At each end of a bakery conveyor a side rail, 40 mm wide and 80 mm high, rests on a vertical 40 mm square stainless post, their outer faces flush. Seven posts on levelling feet carry each rail; its underside is 1,080 mm above the floor at the lower end post and 1,874 mm at the higher one. This piece ties rail to post and backs an end plate that lies against its outer side. Measured from the post's centre line and the rail's underside, two M8 bolts pass through end plate, piece and rail at 30 mm to either side and 18 mm up. The rail climbs at 3 degrees. A shove on the machine puts 400 N along the rail, and the frame is wiped down daily. The piece may not rise above the rail. We need 48 a year.

The bolts are wider apart than the post, so the piece has to be broad at the rail and narrow at the post. I laser cut it from 6 mm 304 plate, which welds to the stainless post and needs no tooling.

The upper part is 100 mm wide, with two 9 mm holes, and ends 17 mm below the rail's top. Below the rail it tapers over 47 mm to a foot 28 mm wide. On a 40 mm post this leaves a ledge for the weld on both sides, even with the 3 degree tilt, which shifts the foot by 2.5 mm.

The feet don't hold the posts upright, so the joints at the rail must. Shared by seven posts, 400 N is 57 N each. At the highest post the bolts are 1,892 mm above the floor and take 57 x 1,892 / 60 = 1,800 N each, so each hole bears 1,800 / (8 x 6) = 37 MPa. Where the taper is as wide as the post, 57 mm below the bolts, bending gives 57 x 1,835 / 1,600 = 65 MPa. 304 yields at about 210 MPa, so the piece holds even if a stiffer post takes twice its share. Corners have a 4 mm radius for wiping and paint.

The part in CadQuery (millimetres):

```python
"""End gusset.

The origin lies midway between the bolts, 18 mm above the rail's underside. y points up, and z = 0 is the face against rail and post.
"""

import cadquery as cq

CLEARANCE = {3: 3.4, 4: 4.5, 5: 5.5, 6: 6.6, 8: 9, 10: 11, 14: 15}
PLATE = 6

RAIL_SCREWS = (40, 100)
END_LEG = sum(RAIL_SCREWS) / 2
END_GUSSET = [(-50, -18), (-14, -65), (14, -65), (50, -18), (50, 45), (-50, 45)]

result = (
    cq.Workplane("XY")
    .polyline(END_GUSSET)
    .close()
    .extrude(PLATE)
    .edges("|Z")
    .fillet(4)
    .faces(">Z")
    .workplane(origin=(0, 0, PLATE))
    .pushPoints([(at - END_LEG, 0) for at in RAIL_SCREWS])
    .hole(CLEARANCE[8])
)
```
